This panel closes the front of a disinfection robot and wraps round to both flanks. It must survive bed strikes and be replaceable alone. Origin: lamp axis at floor level; y to the rear.

- Below: a skirt with its top at height 219; its flat ledge runs from y = -339 to -346 at the middle.
- Sides: neighbouring panels begin at y = -117.5. Foam on posts behind the joint, whose faces are at x = ±196, should be pressed to 4 mm.
- Above: a cover overlaps it. The cover's lower edge is curved: at height 853 in front, 855 at y = -290 and 873 at the joint; hide at least 8 mm behind it.
- Four brackets are glued inside the flanks at y = -260, heights 219 and 846.
- Three sensor windows, 35.4 x 69.4 mm, at height 779: front centre, and each flank at y = -173.
- 300 a year.

A large U with soft corners is natural work for vacuum forming, and 4 mm ABS is tough enough to flex under a bed's bumper. It is formed in a hollow tool and trimmed by router.

The 4 mm is the wall after forming. The U measures 800 mm round on a 408 mm mouth, and the tool's closed ends take sheet too: in all it stretches about 2.6 times, so the sheet must start at 10 to 11 mm. Sheet of 4 mm would end near 1.5 mm, too thin for beds and too far from the posts to press the foam. A plug helps the sheet into the front corners, which come out thinnest.

The flanks are flat, so the brackets glue on without shaping. They spread by 1.5° towards the rear, which lets the shell leave its tool. At the joint the inner face stands at about x = 200, 4 mm off the posts' faces, as the foam needs. The front is bowed to a 2,400 mm radius, with 42 mm corners.

The foot ends 0.3 mm above the skirt, so the shell does not bind on it. The upper edge is level at 865 mm in front, then climbs to 884 mm at the joint, and so stays about 9 mm or more behind the cover.

Windows are cut 36 x 70 mm, 0.3 mm clear all round.

The model, in build123d:

```python
"""Front shell."""

import functools
import math
from build123d import *

HALF, FRONT, BULGE = 207, -345, 236  # half width, front face, radius of the side bulges
BOW, FRONT_R, FLANK_DRAFT = 2400, 42, 1.5
REAR, REAR_R = 230, 75
CREASE = 119
FOOT_GAP = 0.3
WALL, SHELL_TOP, FRONT_TOP, FRONT_KNEE = 4, 918, (865, 884), -290  # formed wall; the shells' upper edges lie under the top cover
WINDOW_W, WINDOW_H, WINDOW_Z, WINDOW_Y = 36, 70, 779, -173
SENSOR_W = 60
SKIRT_TOP = 219
UP = (0, 0, 1)
DOWN = (0, 0, -1)
RIGHT = (1, 0, 0)
FORE = (0, -1, 0)
AFT = (0, 1, 0)
CUT, KEEP = Mode.SUBTRACT, Mode.INTERSECT
SIDES = (-1, 1)
LEAN = math.tan(math.radians(FLANK_DRAFT))


def at(x=0, y=0, z=0, way=UP, turn=0):
    """A place whose z points along way. Where that is level, its y points up."""
    across = (1, 0, 0) if way in (UP, DOWN) else Vector(UP).cross(Vector(way))
    return Plane((x, y, z), across, way).location * Rot(0, 0, turn)


def span(x, y, mode=Mode.ADD):
    with Locations((sum(x) / 2, sum(y) / 2)):
        Rectangle(abs(x[1] - x[0]), abs(y[1] - y[0]), mode=mode)


def discs(d, points, mode=CUT):
    with Locations(*points):
        Circle(d / 2, mode=mode)


def flank_x(y, grow=0):
    return HALF + grow - abs(y) * LEAN


def flank(side, y, z, grow=0):
    """A place on a shell's flank, z outward."""
    return at(side * flank_x(y, grow), y, z, (side, math.copysign(LEAN, y), 0))


BOW_SAG = SENSOR_W**2 / (8 * BOW)
SENSORS = [at(0, FRONT + WALL + BOW_SAG, WINDOW_Z, FORE), *[flank(side, WINDOW_Y, WINDOW_Z, -WALL) for side in SIDES], at(0, REAR - WALL, WINDOW_Z, AFT)]


@functools.cache
def outline(grow=0, rear=REAR, rear_r=REAR_R):
    """The cabinet's plan without its bulges, grown all round."""
    with BuildSketch() as shape:
        with BuildLine():
            Polyline(*[(side * flank_x(y, grow), y) for side in SIDES for y in (2 * FRONT, 0, rear + grow)[::side]], close=True)
        make_face()
        discs(2 * (BOW + grow), [(0, FRONT + BOW)], KEEP)
        fillet([v for v in shape.vertices() if v.Y < -CREASE], FRONT_R + grow)
        fillet([v for v in shape.vertices() if v.Y > CREASE], rear_r + grow)
    return shape.sketch


def shell(outer, inner, x, y, top=SHELL_TOP):
    """An upright wall between two plans, within x and y, that stands over the skirt."""
    with BuildPart() as wall:
        with BuildSketch(Plane.XY.offset(SKIRT_TOP + FOOT_GAP)):
            add(outer)
            add(inner, mode=CUT)
            span(x, y, KEEP)
        extrude(amount=top - SKIRT_TOP - FOOT_GAP, dir=UP)
    return wall.part


def window_openings(places):
    with BuildPart() as openings:
        with BuildSketch(*[Plane(p) for p in places]):
            RectangleRounded(WINDOW_W, WINDOW_H, 2)
        extrude(amount=2 * WALL, both=True)
    return openings.part


square = [at(0, FRONT, WINDOW_Z, FORE), *[at(p.position.X, WINDOW_Y, WINDOW_Z, RIGHT) for p in SENSORS[1:3]]]
with BuildPart() as front:
    add(shell(outline(), outline(-WALL), (-BULGE, BULGE), (2 * FRONT, -CREASE), FRONT_TOP[1]))
    with BuildSketch(Plane.YZ):
        Polygon((2 * FRONT, FRONT_TOP[0]), (FRONT_KNEE, FRONT_TOP[0]), (-CREASE, FRONT_TOP[1]), (2 * FRONT, SHELL_TOP), align=None)
    extrude(amount=BULGE, both=True, mode=CUT)
    add(window_openings(square), mode=CUT)

result = front.part
```
